Fresh compressor oil is sucked by vacuum from a small bottle that hangs under a valve on a service cart, and this closure joins the two. Its top face is the datum. The bottle has a 36 × 1.5 mm male thread, 16 mm long, with a neck opening of 32 mm, and weighs about 0.2 kg full. A brass stem with an M8 × 1 thread comes down through the centre to 17 mm below the datum, where an oil hose is pushed onto it. An 18 mm rubber washer under the stem's head seals on the top face. Air must replace the oil that leaves. The bottle is unscrewed by hand, often with oily gloves. Production is 2,000 a year.

Two threads, a grip and a vent in an oil-proof part point to a polypropylene moulding. Cores that unscrew form both threads, so the cap needs no machining.

The top is 3 mm thick. The skirt is 22 mm deep and also about 3 mm thick around the bottle's thread, which runs from 3 to 12 mm down. Below that the bore opens to 37 mm and leads the neck in. A slightly wider rim gives the fingers an edge to pull on, but nothing to turn against. An oily glove slips on a smooth, round skirt, and the cap can then turn on the stem instead of letting the bottle go. The skirt therefore has 24 upright ribs, 1.5 mm wide at the foot and 0.7 mm high, that run down into the rim. They narrow toward the top, so the mould still draws off.

The stem needs more thread than a 3 mm top can give. A central boss, 14 mm across, carries M8 × 1 through 18 mm, with a 3 mm wall that matches the rest and limits sink marks.

A 1.5 mm vent goes through the top 12 mm from the centre. The washer reaches only 9 mm, so it can't cover the vent. There is also a 1.5 mm hole in the skirt, made by a side pin midway between two ribs.

The part in CadQuery (millimetres):

```python
"""Bottle cap."""

import cadquery as cq

M8F = (8, 1)
NECK = (36, 1.5)
CAP_D = 43
CAP_H = 22
CAP_TOP = 3
CAP_THREAD = 12
VENT_D = 1.5
SKIRT_HOLE_L = 5
SKIRT_HOLE_Z = -14
NIPPLE_L = 18
VENT_R = 12
RIBS = 24
RIB_W = 1.5
RIB_Z = (-20, -3)  # from inside the rim to just below the rounded top edge
RIB_DRAFT = 0.7  # degrees

r, neck = CAP_D / 2, NECK[0] / 2

cap = (
    cq.Workplane("XZ")
    .polyline([
        (0, 0), (r - 0.6, 0), (r - 0.3, 4 - CAP_H), (r + 0.4, 3 - CAP_H), (r + 0.5, -CAP_H),
        (neck + 0.5, -CAP_H), (neck + 0.4, -CAP_THREAD), (neck, -CAP_THREAD), (neck, -CAP_TOP),
        (7, -CAP_TOP), (6.8, -NIPPLE_L), (0, -NIPPLE_L),
    ])
    .close()
    .revolve(360, (0, 0, 0), (0, 1, 0))
)

# root of the nipple, then the top rim
cap = cap.edges(cq.selectors.RadiusNthSelector(1)).fillet(1)
cap = cap.faces(">Z").edges().fillet(2)

# grip ribs, 0.7 high; the half pitch keeps them clear of the skirt's hole
rib = (
    cq.Workplane("XY", origin=(r - 1, 0, RIB_Z[0]))
    .rect(2.75, RIB_W)
    .extrude(RIB_Z[1] - RIB_Z[0], taper=RIB_DRAFT)
)
for k in range(RIBS):
    cap = cap.union(rib.rotate((0, 0, 0), (0, 0, 1), 360 * (k + 0.5) / RIBS))

bore = cq.Workplane("XY").circle(M8F[0] / 2).extrude(-NIPPLE_L)
vent = cq.Workplane("XY").center(VENT_R, 0).circle(VENT_D / 2).extrude(-CAP_TOP)
skirt_hole = (
    cq.Workplane("YZ", origin=(-r, 0, SKIRT_HOLE_Z))
    .circle(VENT_D / 2)
    .extrude(SKIRT_HOLE_L)
)

result = cap.cut(bore).cut(vent).cut(skirt_hole)
```
